- Far half of a desktop robot's upper arm; 150 a year, 10 to 40 °C.
- Datum: shoulder axis at the seam. x to the elbow, y outward, z to the front.
- Near half meets it at y = 0, with M2.5 threads at x 40 and 61, z 10 and −13, under recesses 5.2 wide, 1.2 deep.
- Shoulder: bearing 20 x 27 x 4, outer face at y = 29. The turret's cheek swings past at y = 29.8.
- Elbow, x = 143: fixed hollow journal, neck 22, flange 34 seated at y = 28, three M2.5 threads on radius 14.3, one of them at x = 157.3. The elbow turns inside y = 25.
- Oval cover, radius 23.2 about x 97 and 143, rim at y = 40.5; M2.5 screws at (76.6, 0), (163.4, 0), (101.4, ±20.4), (138.6, ±20.4).
- Under it a 2.5 mm cable coils at radius 14. It enters near x 91, z −16; its plugs are 10.8 x 1.6 and 10 x 3.
- A like cable comes in through the shoulder bearing and is clipped inside the arm at x 40, y 10, z −2.5.
- A 25 mm motor at x = 81.5 reaches y = 24.5.
- Loads: 30 N a bearing; 5.3 N m bending, shared.

The piece joins two bearing points, a cable bay and a split shell. Sintered PA12 makes that in one piece without a tool, which 150 a year would not repay. The wall is 2.5 mm.

The shoulder seat is bored to 26.91 mm after sintering. Of its 0.09 mm grip about 0.05 goes at 40 °C, so the ring stays fast.

At the elbow the cheek's floor runs from y = 25.8 to 28. That clears the turning elbow by 0.8 mm and seats the journal's flange, held by three countersunk screws. The bay above is 12.5 mm deep, for the cable's coil, and has a 2 mm rim with six bosses for inserts. A slot of 11.5 x 6 passes either plug: between its round ends one 3 mm high has 10.7 mm.

Four 7 mm posts meet the near half. Their 4.9 mm spigots enter its recesses and locate the seam, so the screws only clamp. The spigots are 0.9 mm long and end 0.3 mm short of the recesses' floors. At the full 1.2 mm a sintering error of 0.1 mm could hold the seam open by as much. A rib joins each pair of posts.

The part in CadQuery (millimetres):

```python
"""Upper arm far half."""

import math
import cadquery as cq

ARM_LENGTH = 143  # J2 to J3
FOLD = 25
ELBOW_SWING = 240  # J3 opens this far from the fold
WALL = 2.5  # load-bearing walls
THIN = 2  # covers, bay rims, wrist and gripper
SLIP = 0.3  # play between printed faces
LEAD = 0.4  # lead-in chamfer
PRESS_PLASTIC = 0.09  # interference of a bearing in plastic
CLEAR = 2.9  # clearance hole of an M2.5 screw, ISO 273
INSERT, INSERT_LENGTH = 3.5, 4  # hole for an M2.5 heat-set insert
SPOT = 5.4
POST = 7  # posts that take an insert
BARREL, BARREL_FACE = 30.8, 26.5
ARM_FRONT, ARM_BACK, ARM_BLEND = 22.5, 29.5, 30
ARM_FACE_FRONT, ARM_FACE_BACK = 15, 18  # the flat between the facets
ARM_SIDE, ARM_CREST = 31.5, 19  # half widths at the flat and at the crest
ARM_HEEL, ARM_NECK = 90, 104  # where the back runs into the cheek
ARM_RECESS = 33.5  # round the turret's cheek
ARM_FORK_GAP = 1  # between the fork's floor and the elbow housing
ARM_FLARE = [(22.8, 38), (29.5, 31.7), (37, 18)]
ARM_TIES = [(x, z) for x in (40, 61) for z in (10, -13)]  # screws from the far side
ELBOW_TOP, ELBOW_BOTTOM, ELBOW_SIDE = 45, -6, 24
ELBOW_FACET, ELBOW_LOW_FACET = 11, 5
BIG_OVAL_RADIUS = 27
OVAL_RADIUS, OVAL_SPAN = 23.2, 46
OVAL_SCREW_R, OVAL_SCREW_SPAN = 20.4, 37.2
SHOULDER_HUB = 29
ELBOW_HUB = 25
CHEEK_GAP = 0.8
BAY_FLOOR = 3
BAY_TOP = 15.5
COVER_BOSS = 5.8
BELT_PITCH = 2
BELT = 170
PULLEY_TEETH, MOTOR_TEETH = 40, 16
TENSION = 0.6  # a motor slides this far each way in its slots
MOTOR_D, MOTOR_LENGTH, MOTOR_OFFSET = 25, 50, 5
WINDOW = (11.5, 6)  # passes a bus plug
WINDOW_AT, WINDOW_SLANT = (51.5, -16.3), 18
TIE_SPIGOT, TIE_SEAT = 4.9, 2.5  # the far half's spigot in the near half's post; height of the screw's seat
FAR_BEARING = (20, 27, 4)
TRUNNION_NECK = 22
TRUNNION_SCREW_R = 14.3
BUS = 2.5


def elbow_bay(z):
    """A workplane in the far bay, z outward of the elbow's hub, with x toward the shoulder."""
    return cq.Workplane(cq.Plane((ARM_LENGTH, ELBOW_HUB + z, 0), (-1, 0, 0), (0, 1, 0)))


def rod(d, y0, y1, places):
    """A cylinder along y at each place, given in x and z."""
    return cq.Workplane("XZ", origin=(0, y0, 0)).pushPoints(places).circle(d / 2).extrude(y0 - y1)


def oval_prism(less, z0, z1):
    d = 2 * (OVAL_RADIUS - less)
    return elbow_bay(z0).center(OVAL_SPAN / 2, 0).slot2D(OVAL_SPAN + d, d).extrude(z1 - z0)


def oval_screws(screw_r):
    beside = [(OVAL_SPAN / 2 + k * OVAL_SCREW_SPAN / 2, side * screw_r) for k in (-1, 1) for side in (-1, 1)]
    return [(-screw_r, 0), (OVAL_SPAN + screw_r, 0), *beside]


def flare():
    """The blend from a link's side up to the round end of a cheek: a body of revolution about y."""
    (r0, y0), (r1, y1), (r2, y2) = ARM_FLARE
    x = ARM_LENGTH - OVAL_SPAN
    return (
        cq.Workplane("XY", origin=(x, 0, 0))
        .polyline([(0, -y2), (r2, -y2), (r2, y2), (r1, y1), (r0, y0), (0, y0)])
        .close()
        .revolve(360, (0, 0, 0), (0, 1, 0))
        .edges(cq.selectors.NearestToPointSelector((x, y1, 0)))
        .fillet(12)
    )


def waisted(radius, front, back, y):
    """Side view of the upper arm at y: the barrel, blended into two straight edges."""
    reach = radius + ARM_BLEND
    front_x = math.sqrt(reach ** 2 - (front + ARM_BLEND) ** 2)
    back_x = math.sqrt(reach ** 2 - (back + ARM_BLEND) ** 2)
    k = radius / reach
    return (
        cq.Workplane("XZ", origin=(0, y, 0))
        .moveTo(ARM_NECK, -back)
        .lineTo(ARM_NECK, front)
        .lineTo(front_x, front)
        .tangentArcPoint((k * front_x, k * (front + ARM_BLEND)), relative=False)
        .threePointArc((-radius, 0), (k * back_x, -k * (back + ARM_BLEND)))
        .tangentArcPoint((back_x, -back), relative=False)
        .close()
        .val()
    )


def elbow_sweep(more):
    """The fork of the upper arm: all that the elbow housing sweeps."""
    half, reach = ELBOW_HUB + CHEEK_GAP + 4 * more, ELBOW_TOP + ARM_FORK_GAP + more
    at_elbow = (ARM_LENGTH, 0, 0)
    low = ELBOW_BOTTOM - 1.2 - more
    disc = cq.Workplane("XZ", origin=at_elbow).circle(reach).extrude(half, both=True)
    folded = (
        cq.Workplane("XY")
        .box(100, 2 * half, 40 - low, centered=False)
        .translate((-100, -half, low))
        .rotate((0, 0, 0), (0, 1, 0), FOLD)
        .translate(at_elbow)
    )
    right = [(ELBOW_SIDE - ELBOW_LOW_FACET, ELBOW_BOTTOM), (ELBOW_SIDE, ELBOW_BOTTOM + ELBOW_LOW_FACET),
             (ELBOW_SIDE, ELBOW_TOP - ELBOW_FACET), (ELBOW_SIDE - ELBOW_FACET, ELBOW_TOP)]
    opened = (  # bent over backward
        cq.Workplane("YZ")
        .polyline(right + [(-y, z) for y, z in right[::-1]])
        .close()
        .offset2D(1 + more, "intersection")
        .extrude(-60)
        .rotate((0, 0, 0), (0, 1, 0), FOLD + ELBOW_SWING)
        .translate(at_elbow)
    )
    return disc, folded, opened


def arm_body(wall=0):
    crest = (BARREL - wall, ARM_FRONT - wall, ARM_BACK - wall, ARM_CREST - wall / 2)
    flat = (BARREL_FACE - wall / 2, ARM_FACE_FRONT - wall / 2, ARM_FACE_BACK - wall / 2, ARM_SIDE - wall)
    sections = [waisted(*crest[:3], -crest[3]), waisted(*crest), waisted(*flat)]
    body = cq.Workplane(obj=cq.Solid.makeLoft(sections, True))
    if not wall:
        body = body.union(flare())
    front, back, neck = ARM_FRONT - wall, ARM_BACK - wall, OVAL_RADIUS - 4 - wall
    body = body.intersect(
        cq.Workplane("XZ")
        .polyline([(-40, -40), (50, -40), (50, -back), (ARM_HEEL - wall, -back), (ARM_NECK - wall, -neck),
                   (ARM_NECK - wall, front), (50, front), (50, 40), (-40, 40)])
        .close()
        .extrude(60, both=True)
    )

    # recess in which the turret's cheek lies
    y, depth = SHOULDER_HUB - wall, ARM_SIDE - SHOULDER_HUB + 0.1
    body = body.cut(
        cq.Workplane("XY")
        .polyline([(0, y), (BIG_OVAL_RADIUS + 2 + wall, y), (ARM_RECESS + wall, y + depth), (0, y + depth)])
        .close()
        .revolve(360, (0, 0, 0), (0, 1, 0))
    )
    body = body.cut(
        cq.Workplane("XY")
        .box(40 + BIG_OVAL_RADIUS + 0.6 + wall, 5, 80, centered=False)
        .translate((-40, y, -40))
    )

    if not wall:
        body = body.union(oval_prism(0, -2 * ELBOW_HUB, BAY_TOP))
    for swept in elbow_sweep(wall * 0.9):
        body = body.cut(swept)
    return body


def pitch_radius(teeth):
    return teeth * BELT_PITCH / (2 * math.pi)


def belt_centres():
    r1, r2 = pitch_radius(PULLEY_TEETH), pitch_radius(MOTOR_TEETH)
    free = BELT - math.pi * (r1 + r2)
    return (free + math.sqrt(free ** 2 - 8 * (r1 - r2) ** 2)) / 4


def cable_clip(at, way, length, lip=2):
    """A post with an open eye, into which the bus is pressed; it opens toward +y or -y."""
    x, y, z = at
    post = cq.Workplane("XY", origin=(x, y + way * (lip - length) / 2, z)).box(3, length + lip, 5.2)
    eye = cq.Workplane("YZ", origin=at).circle((BUS - 0.1) / 2).extrude(1.5, both=True)
    mouth = cq.Workplane("XY", origin=(x, y + way * lip / 2, z)).box(3, lip, 0.76 * BUS)
    return post.cut(eye).cut(mouth)


half = (
    arm_body()
    .cut(arm_body(WALL))
    .intersect(cq.Workplane("XY").box(600, 100, 600, centered=(True, False, True)))
)

# the fork's floor is hollowed for the motor, slid inward to take its belt
motor_x = ARM_LENGTH - belt_centres() - MOTOR_OFFSET + TENSION
motor_end = MOTOR_LENGTH + SLIP - BAY_FLOOR - ELBOW_HUB
half = half.cut(rod(MOTOR_D + 2 * SLIP, -ELBOW_HUB, motor_end, [(motor_x, 0)]))

# hollow cheek: rim, bosses for the cover, cable window
half = half.union(oval_prism(0.5, CHEEK_GAP, BAY_FLOOR))
half = half.cut(oval_prism(THIN, BAY_FLOOR, BAY_TOP))
half = half.union(
    elbow_bay(BAY_FLOOR).pushPoints(oval_screws(OVAL_SCREW_R - 0.2)).circle(COVER_BOSS / 2).extrude(BAY_TOP - BAY_FLOOR)
)
# holes for heat-set inserts, with room for the screw's tip
for d, depth in ((INSERT, INSERT_LENGTH), (CLEAR, INSERT_LENGTH + 2.2)):
    half = half.cut(elbow_bay(BAY_TOP).pushPoints(oval_screws(OVAL_SCREW_R)).circle(d / 2).extrude(-depth))
half = half.cut(elbow_bay(-6).center(*WINDOW_AT).slot2D(*WINDOW, WINDOW_SLANT).extrude(BAY_FLOOR + 6))

# the trunnion's holes, with seats for ISO 10642
half = half.cut(elbow_bay(0).circle((TRUNNION_NECK + SLIP) / 2).extrude(BAY_FLOOR))
half = (
    half.copyWorkplane(cq.Workplane("XZ", origin=(ARM_LENGTH, ELBOW_HUB + CHEEK_GAP, 0)))
    .polarArray(TRUNNION_SCREW_R, 0, 360, 3)
    .cskHole(CLEAR, 2 * 1.12 * 2.5, 90, depth=BAY_FLOOR - CHEEK_GAP)
)
half = half.union(cable_clip((ARM_LENGTH - 34, ELBOW_HUB + 10, 14), 1, 7.2))

# posts across the link: a spigot and the screw's well
half = half.union(rod(POST, 0, ARM_SIDE - 1, ARM_TIES))
half = half.union(rod(TIE_SPIGOT, SLIP - 1.2, 0, ARM_TIES))  # ends short of the recess's floor, so that the seam closes
half = half.cut(rod(CLEAR, -1.2, TIE_SEAT, ARM_TIES))
half = half.cut(rod(SPOT - 0.2, TIE_SEAT, ARM_SIDE + 1, ARM_TIES))
for x in (40, 61):  # a rib between each pair of posts
    half = half.union(
        cq.Workplane("XY").box(1.6, ARM_SIDE - 1 - 20, 17, centered=False).translate((x - 0.8, 20, -10))
    )

# a seat for the outer ring of the far bearing, with a lead-in and a shoulder
half = half.union(rod(FAR_BEARING[1] + 2 * WALL, SHOULDER_HUB - FAR_BEARING[2] - 1.5, SHOULDER_HUB, [(0, 0)]))
r, depth = (FAR_BEARING[1] - PRESS_PLASTIC) / 2, FAR_BEARING[2]
shoulder = round(FAR_BEARING[0] + (FAR_BEARING[1] - FAR_BEARING[0]) * 0.72, 1) / 2  # touches only the outer ring
half = half.cut(
    cq.Workplane("XY", origin=(0, SHOULDER_HUB, 0))
    .polyline([(0, 0), (r + LEAD, 0), (r, -LEAD), (r, -depth), (shoulder, -depth), (shoulder, -depth - 1.5), (0, -depth - 1.5)])
    .close()
    .revolve(360, (0, 0, 0), (0, 1, 0))
)
half = half.union(cable_clip((40, 10, -2.5), -1, 11))

result = half
```
